- 3,000 a year: the same shaft serves three gear stations in a robot's wrist.
- It carries 22 N·m at peak from or to a mitre gear, at up to 3,000 rpm.
- Datum: the point where the gear pair's axes cross.
- Gear, bore 17 mm: 24 to 46 mm.
- Two ball bearings, 17 × 40 × 12 mm: 46 to 58 and 94 to 106 mm. The inner rings must be held apart.
- Lip seal on a 22 mm diameter: 60 to 67 mm.
- Output, bore 17 mm, differs by station: a pulley at 129 to 147.5 mm; a pulley at 107.5 to 126 mm; or a reducer's sleeve from 107.5 mm on. The last station needs a ring against the outer bearing.
- A belt pulls sideways with up to 1,000 N, at worst 138 mm out.
- All keys are 5 × 5 × 16.

Making one shaft for all three stations costs two key seats that are not always used, and saves two part numbers. So there are three seats: under the gear, at 117.5 mm and at 138 mm.

The shaft is 17 mm at both ends and 22 mm between the bearings. That middle part holds the inner rings apart and gives the seal its running surface. At 106 mm, against the outer bearing, a 16.2 mm groove takes a circlip where the station needs one.

That groove is also the weak place. The outermost belt pulls 32 mm beyond it: 1,000 N × 32 mm on a section modulus of 417 mm³ gives 77 MPa of bending, turning with every revolution. 42CrMo4 bears this for long running, while plain mild steel would leave little for the notch.

The steps are concentric and short, so the shaft is turned from bar, parted off and faced at 123.5 mm. The key seats are then milled in one line. Last, the 17 mm lengths and the seal's 22 mm surface are plunge-ground: turning alone would leave a fine spiral that pumps oil past the lip, and too much spread for the bearings' press fit.

The part in CadQuery (millimetres):

```python
"""Cross shaft."""

import cadquery as cq

KEY_W = 5
KEY_SUNK = 3
KEY_SHORT = 16
SNUG = 0.012
CIRCLIPS = {17: (1, 16.2, 1.1, 3.8, 2.3, 1.7, 3.3)}  # thickness, groove, its width, lugs, the ring's width, plier holes, gap (DIN 471)
BEARINGS = {"6203": (17, 40, 12)}
PULLEY_W = 18.5
MITRE_TOE = 24
MITRE_BACK = 42
INNER_D = 17
HAND_BELT_Y = 107.5
BEND_BELT_Y = 129
SHAFT_END = BEND_BELT_Y + PULLEY_W
GEAR_KEY = (MITRE_TOE + MITRE_BACK) / 2
COVER_Y = 106
CARTRIDGE_NEAR = 58
CARTRIDGE_FAR = COVER_Y - BEARINGS["6203"][2]
CROSS_KEYS = [GEAR_KEY, HAND_BELT_Y + 10, BEND_BELT_Y + 9]
EDGE = 0.5  # chamfer of ends and shoulders

r = (INNER_D + SNUG) / 2
collar_r = 22 / 2
groove_r = CIRCLIPS[INNER_D][1] / 2
groove_end = COVER_Y + CIRCLIPS[INNER_D][2]

# (radius, level) corners; ends and shoulders are chamfered, the groove is not
shaft = (
    cq.Workplane("XZ")
    .polyline([
        (0, MITRE_TOE),
        (r - EDGE, MITRE_TOE),
        (r, MITRE_TOE + EDGE),
        (r, CARTRIDGE_NEAR),
        (collar_r - EDGE, CARTRIDGE_NEAR),
        (collar_r, CARTRIDGE_NEAR + EDGE),
        (collar_r, CARTRIDGE_FAR - EDGE),
        (collar_r - EDGE, CARTRIDGE_FAR),
        (r, CARTRIDGE_FAR),
        (r, COVER_Y),
        (groove_r, COVER_Y),
        (groove_r, groove_end),
        (r, groove_end),
        (r, SHAFT_END - EDGE),
        (r - EDGE, SHAFT_END),
        (0, SHAFT_END),
    ])
    .close()
    .revolve(360, (0, 0), (0, 1))
)

# Closed key seats on the +x side of the shaft
key_seats = (
    cq.Workplane("YZ", origin=(r - KEY_SUNK, 0, 0))
    .pushPoints([(0, middle) for middle in CROSS_KEYS])
    .slot2D(KEY_SHORT, KEY_W, 90)
    .extrude(KEY_SUNK + 1)
)

result = shaft.cut(key_seats)
```
